In a worn hip drive, this part takes the motor's torque to the first planetary stage. Heights start at its lower end.

- Torque 0.85 N m at peak, about 1,130 rpm, both ways.
- Lower ball bearing 4 x 9 x 4 at 0 to 4 mm, free to float. Upper one 8 x 12 x 3.5 at 22.2 to 25.7, its inner ring clamped.
- Three planets of 21 teeth, module 0.6, on a radius of 11.7 mm, with faces from 14.9 to 21.9. The stage needs a sun of 18 teeth.
- From 4.2 to 14.7 it passes through another gear's 5.1 mm bore, which turns at a different speed.
- The motor's hub enters from above with a 5.02 mm stub, from 17.8 to 24.5, then a 5.4 mm neck and a tang 5.77 mm wide from 25.7 to 27.5. It is pressed home at the bench, and an M2 screw then holds it down, with its tip at 10.5.
- The hub must run true, and the joint must not slip.

Sun and shaft are one piece, since a separate sun would need its own joint inside a 9.3 mm root circle. It is turned from 16MnCr5, slotted, hobbed and case-hardened, and then ground on both journals and in the hub's seat.

The stub is pressed 0.02 mm tight into a 5 mm bore over about 6 mm, which centres and squares the hub. That takes about 1.5 kN, more than the M2 screw can pull, so it is done in a press, with the sun's lower face on the anvil. The bore lies mostly inside the sun, where 2.15 mm of wall remains under the teeth. A slot 5.8 mm wide across the top end takes the tang, so torque doesn't rest on the press fit alone.

The M2 thread lies below the sun, in steel kept soft, and gives the screw 3.9 mm of grip. A 9 mm shoulder stops the upper bearing. A wheel can't leave a sharp corner there, and the bearing's own corner clears a radius of only about 0.1 mm, so a plain ground journal could hold the bearing off its shoulder. The journal therefore has an undercut at the shoulder, 0.5 mm wide and 0.1 mm deep, in which the wheel runs out. That leaves the bearing 3 mm of seat, and 1.4 mm of wall round the stub. Below the sun the shaft carries no drive torque, so 5 mm is enough and clears the other gear by 0.05 a side.

CAD program (build123d, mm):

```python
"""Rotor shaft. Its lower end, from which the brief counts heights, lies at z = 6."""

import math
from functools import cache
from build123d import *

LOWER_BALL, UPPER_BALL = (4, 9, 4), (8, 12, 3.5)  # bearings 684 and MR128: bore, outside, width
MODULE = 0.6
SUN = 18
FACE = 7
BACKLASH = 0.02
CARRIER_TOP = 10
FAST_Z = 20.9
UPPER_BALL_Z = FAST_Z + FACE + 0.3
SHAFT_D = 5
SHOULDER_R = 4.5
UNDERCUT = (0.5, 0.1)  # in the upper journal at its shoulder, where the grinding wheel runs out: width and depth
STUB_D = 5
STUB_Z = 23.8
STUB_NECK = 5.4
DRIVE_SLOT = 5.8
HUB_SCREW = (2, 16)
HUB_THREAD_Z = (15.5, 20.4)
ROTOR, ROTOR_Z = (61.8, 65.2, 68, 14), 18.5  # over the magnets, iron inside and outside, length
HUB_Z = UPPER_BALL_Z + UPPER_BALL[2]
ON_FLOOR = (Align.CENTER, Align.CENTER, Align.MIN)


def sin(angle):
    return math.sin(math.radians(angle))


def cos(angle):
    return math.cos(math.radians(angle))


def polar(radius, angle):
    return radius * cos(angle), radius * sin(angle)


def broken(points):
    """An outline's corners (a, b) or (a, b, break): a positive break is a chamfer, a negative one a radius. Gives (point, middle of the arc that leads to it, or None)."""
    out = []
    for before, here, after in zip([points[-1], *points], points, [*points[1:], points[0]]):
        corner, size = Vector(here[:2]), here[2] if len(here) > 2 else 0
        back, on = ((Vector(p[:2]) - corner).normalized() for p in (before, after))
        if size > 0:
            out += [(corner + back * size, None), (corner + on * size, None)]
        elif size < 0:
            half = back.get_angle(on) / 2
            reach = -size * cos(half) / sin(half)
            out += [(corner + back * reach, None), (corner + on * reach, corner - (back + on).normalized() * size * (1 / sin(half) - 1))]
        else:
            out.append((corner, None))
    return out


def outline(points):
    """The face inside such an outline."""
    row = broken(points)
    edges = [Edge.make_three_point_arc(a, middle, b) if middle else Edge.make_line(a, b) for (a, _), (b, middle) in zip([row[-1], *row], row) if (b - a).length > 1e-6]
    face = Face(Wire(edges))
    return face if face.normal_at().Z > 0 else -face


def turned(section):
    """A round body from its half section (r, z)."""
    with BuildPart() as body:
        with BuildSketch(Plane.XZ):
            add(outline(section))
        revolve(axis=Axis.Z)
    return body.part


def flank_angle(teeth, radius, play):
    """Half a tooth's width at that radius, as an angle."""
    base, involute = MODULE * teeth / 2 * cos(20), lambda a: math.degrees(math.tan(a) - a)
    return 90 / teeth - math.degrees(play / (MODULE * teeth)) + involute(math.radians(20)) - involute(math.acos(min(base / radius, 1)))


def toothed(teeth, root, tip, play):
    """The face of an involute gear with a tooth on +x. With negative play it is the hole of a ring gear."""
    foot = max(root, MODULE * teeth / 2 * cos(20))
    edges = []
    for k in range(teeth):
        at = lambda r, side, step=0: polar(r, 360 * (k + step) / teeth + side * flank_angle(teeth, r, play))
        for side in (-1, 1):
            edges.append(Edge.make_three_point_arc(at(foot, side), at((foot + tip) / 2, side), at(tip, side)))
            if foot > root:
                edges.append(Edge.make_line(at(root, side), at(foot, side)))
        edges.append(Edge.make_three_point_arc(at(tip, -1), at(tip, 0), at(tip, 1)))
        edges.append(Edge.make_three_point_arc(at(root, 1), at(root, 0, 0.5), at(root, -1, 1)))
    face = Face(Wire(edges))
    return face if face.normal_at().Z > 0 else -face


def gaps(teeth):
    """What the hob takes from a gear's blank."""
    pitch_r = MODULE * teeth / 2
    return Face(Wire.make_circle(pitch_r + 2), [toothed(teeth, pitch_r - 1.25 * MODULE, pitch_r + MODULE + 0.1, BACKLASH).outer_wire()])


LOWER_BALL_Z = CARRIER_TOP - LOWER_BALL[2]
SUN_R = MODULE * (SUN / 2 + 1)
JOURNAL_R, UPPER_JOURNAL_R = (ball[0] / 2 - 0.002 for ball in (LOWER_BALL, UPPER_BALL))  # the hub's screw clamps the upper bearing to its shoulder; the lower one floats
UNDERCUT_R = UPPER_JOURNAL_R - UNDERCUT[1]
ROTOR_TOP = ROTOR_Z + ROTOR[3]
WEB_Z = HUB_Z + 1.8
RIM_Z, SHAFT_TOP, SLOT_Z, STUB_FLOOR = ROTOR_TOP - 2, WEB_Z - 0.2, HUB_Z - 0.2, STUB_Z - 0.4
SHAFT_OUT = [(JOURNAL_R, LOWER_BALL_Z, 0.3), (JOURNAL_R, CARRIER_TOP + 0.3), (SHAFT_D / 2, CARRIER_TOP + 0.3), (SHAFT_D / 2, FAST_Z, -0.5), (SUN_R, FAST_Z, 0.2), (SUN_R, FAST_Z + FACE, 0.2),
             (SHOULDER_R, FAST_Z + FACE), (SHOULDER_R, UPPER_BALL_Z), (UNDERCUT_R, UPPER_BALL_Z, -UNDERCUT[1]), (UNDERCUT_R, UPPER_BALL_Z + UNDERCUT[0] - UNDERCUT[1]),
             (UPPER_JOURNAL_R, UPPER_BALL_Z + UNDERCUT[0]), (UPPER_JOURNAL_R, SHAFT_TOP, 0.3)]
SHAFT_IN = [(0, HUB_THREAD_Z[0]), (HUB_SCREW[0] / 2, HUB_THREAD_Z[0]), (HUB_SCREW[0] / 2, HUB_THREAD_Z[1]), (HUB_SCREW[0] / 2 + 0.1, HUB_THREAD_Z[1]), (HUB_SCREW[0] / 2 + 0.1, STUB_FLOOR),
            (STUB_D / 2, STUB_FLOOR), (STUB_D / 2, RIM_Z - 0.5), (STUB_NECK / 2 + 0.1, RIM_Z - 0.2), (STUB_NECK / 2 + 0.1, SHAFT_TOP)]


def geared(section, teeth, z0, z1):
    blank = turned(section)
    with BuildPart() as gear:
        add(blank)
        extrude(Pos(0, 0, z0) * gaps(teeth), amount=z1 - z0, dir=(0, 0, 1), mode=Mode.SUBTRACT)
    return gear.part


@cache
def make_rotor_shaft():
    blank = geared([(0, SHAFT_OUT[0][1]), *SHAFT_OUT, *SHAFT_IN[::-1]], SUN, FAST_Z, FAST_Z + FACE)
    with BuildPart() as shaft:
        add(blank)
        with Locations((0, 0, SLOT_Z)):
            Box(2 * SUN_R, DRIVE_SLOT, SHAFT_TOP - SLOT_Z, align=ON_FLOOR, mode=Mode.SUBTRACT)
    return shaft.part


result = make_rotor_shaft()
```
